A drone's clear canopy, 1.2 mm thick, lies flush in a hatch of the 0.8 mm upper shell. Its front edge needs something that hooks under the shell, so that only the rear edge has to be latched. The canopy is tilted about 15° to go in. Gasket and wind lift the front edge with up to 50 N. Measured from the hatch's front edge on the centre line, a frame bonded under the shell leaves a gap 42 mm wide that runs 15 mm forward. The surface there is curved both ways. The part works outdoors, and 60 are needed a year.

The hook has to follow a doubly curved shell on one half and a thicker canopy on the other. Sintered PA12 gives both surfaces without a tool.

The tongue is 40 mm wide, which leaves 1 mm on each side in the frame's gap. It reaches 20 mm back under the canopy for the bond and 10 mm forward under the shell, 5 mm short of the gap's end. Its top has a step of 0.4 mm at the hatch's edge, the difference between canopy and shell, so that the outer surfaces come out flush. A further 0.15 mm is left for adhesive behind and for play in front.

In the middle it is about 4.7 mm thick ahead of the step and 4.3 mm behind it; its sides are almost 2 mm thinner, as the top is curved and the underside flat. With 50 N at the tip, the 10 mm lever gives 500 N mm. Just behind the step the section modulus is about 80 mm³, which makes a stress of about 6.3 MPa, small for this nylon. The corners are rounded to 6 mm so that the tongue finds its gap.

The model, in FreeCAD:

```python
"""Canopy tongue. Bonded under the canopy's front edge; it hooks under the nose.

Drawn in the fuselage's axes: x across, y forward from the tip of the tail, z up from the chine.
The middle of the hatch's front edge lies at y = 1236 and z = 188.
"""

import math
import FreeCAD as App
import Part
from FreeCAD import Vector

LENGTH, BELLY, SKIN = 1376, 116, 0.8
FLAT_FROM, FLAT_TO = 262, 1104  # the flat floor of the belly
HULL = [  # station, half width at the chine, height, depth, half width of the floor
    (0, 0, 0, 0, 0),
    (28, 61, 18, 44, 38),
    (96, 98, 37, 79, 64),
    (190, 120, 61, 104, 86),
    (FLAT_FROM, 132, 81, BELLY, 99),
    (385, 146, 113, BELLY, 107),
    (580, 161, 158, BELLY, 114),
    (785, 163, 196, BELLY, 114),
    (990, 154, 215, BELLY, 108),
    (FLAT_TO, 144, 212, BELLY, 100),
    (1190, 133, 200, 106, 90),
    (1280, 116, 170, 80, 76),
    (1349, 81, 108, 44, 52),
    (LENGTH, 0, 0, 0, 0),
]
CROWN_FLANK, CROWN_TOP, TUMBLEHOME = 0.82, 0.7, 0.08  # the section's shape, as parts of its sizes
SHELL_FIT, SEAM = 0.15, 0.2  # between the shell and what lies under it, and between the upper and the lower shell
HATCH_TO = 1236
CANOPY = 1.2  # thicker than the shell, as it is handled
CANOPY_STEP = CANOPY - SKIN
TONGUE_WIDTH, TONGUE_LENGTH = 40, 30
TANK_Z = 68


def spine_place(station):
    """On the top of the upper shell, with y forward."""
    span = hull_span(0)
    u = (station - span[0][0]) / (span[-1][0] - span[0][0])
    skin = crown_surface(0)
    forward = skin.tangent(u, 0.5)[0]
    tilt = math.degrees(math.atan2(forward.z, forward.y))
    return App.Placement(Vector(0, station, skin.value(u, 0.5).z), App.Rotation(Vector(1, 0, 0), tilt))


def block(xs, ys, zs):
    return Part.makeBox(xs[1] - xs[0], ys[1] - ys[0], zs[1] - zs[0], Vector(xs[0], ys[0], zs[0]))


def slopes_of(rows):
    """At each row, the slopes of smooth curves through the rows that never overshoot them."""
    spans = [b[0] - a[0] for a, b in zip(rows, rows[1:])]
    rates = [[(v - u) / h for u, v in zip(a[1:], b[1:])] for a, b, h in zip(rows, rows[1:], spans)]
    between = [[3 * (g + h) / ((2 * h + g) / p + (h + 2 * g) / q) if p * q > 0 else 0 for p, q in zip(a, b)] for a, b, g, h in zip(rates, rates[1:], spans, spans[1:])]
    return [rates[0], *between, rates[-1]]


def spans_of(rows, slopes):
    """Four control rows for each span of those curves."""
    handle = lambda k, reach: (rows[k][0] + reach, *(size + reach * slope for size, slope in zip(rows[k][1:], slopes[k])))
    return [[a, handle(k, (b[0] - a[0]) / 3), handle(k + 1, (a[0] - b[0]) / 3), b] for k, (a, b) in enumerate(zip(rows, rows[1:]))]


def crown(y, half, height, depth, floor):
    """The section above the chine: the control points of one arch."""
    right = [(half, 0), (half - TUMBLEHOME * height, CROWN_FLANK * height), (CROWN_TOP * half, (1.6 - CROWN_FLANK / 2) * height)]
    return [Vector(x, y, z + SEAM) for x, z in right + [(-x, z) for x, z in right[::-1]]]


def hull_rows(inset):
    """The rows of the hull, inset from its skin."""
    rows = [(inset, 0, 0, 0, 0)]
    for (y, half, height, depth, floor), slopes in zip(HULL[1:-1], slopes_of(HULL)[1:]):
        side, up, down, edge = (inset * math.hypot(1, slope) for slope in slopes)
        lean = (half - floor) / depth
        rows.append((y, half - side * math.hypot(1, lean / 2), height - up, depth - down, floor - edge * math.hypot(1, lean) + down * lean))
    return [*rows, (LENGTH - inset, 0, 0, 0, 0)]


def hull_span(inset):
    """The hull's control rows around the hatch's front edge."""
    return next(span for span in spans_of(hull_rows(inset), slopes_of(HULL)) if span[-1][0] > HATCH_TO)


def crown_surface(inset):
    """The upper shell's skin around the hatch's front edge, u forward and v across."""
    surface = Part.BSplineSurface()
    poles = [crown(*row) for row in hull_span(inset)]
    surface.buildFromPolesMultsKnots(poles, [4, 4], [6, 6], [0, 1], [0, 1], False, False, 3, 5)
    return surface


def room(inset=SHELL_FIT):
    """The space inside the upper shell, less a gap under its skin."""
    return crown_surface(SKIN + inset).toShape().extrude(Vector(0, 0, -150))


thickness = CANOPY + 4.5
tongue = block(
    (-TONGUE_WIDTH / 2, TONGUE_WIDTH / 2),
    (-TONGUE_LENGTH * 2 / 3, TONGUE_LENGTH / 3),
    (-thickness, 0),
)
tongue = tongue.makeFillet(6, [e for e in tongue.Edges if e.BoundBox.ZLength > thickness / 2])
tongue = tongue.transformed(spine_place(HATCH_TO).toMatrix())
tongue = tongue.common(room())
step = block((-TONGUE_WIDTH, TONGUE_WIDTH), (HATCH_TO - TONGUE_LENGTH, HATCH_TO), (TANK_Z, 300))
tongue = tongue.cut(step.cut(room(CANOPY_STEP + SHELL_FIT)))

result = tongue
Part.show(result)
```
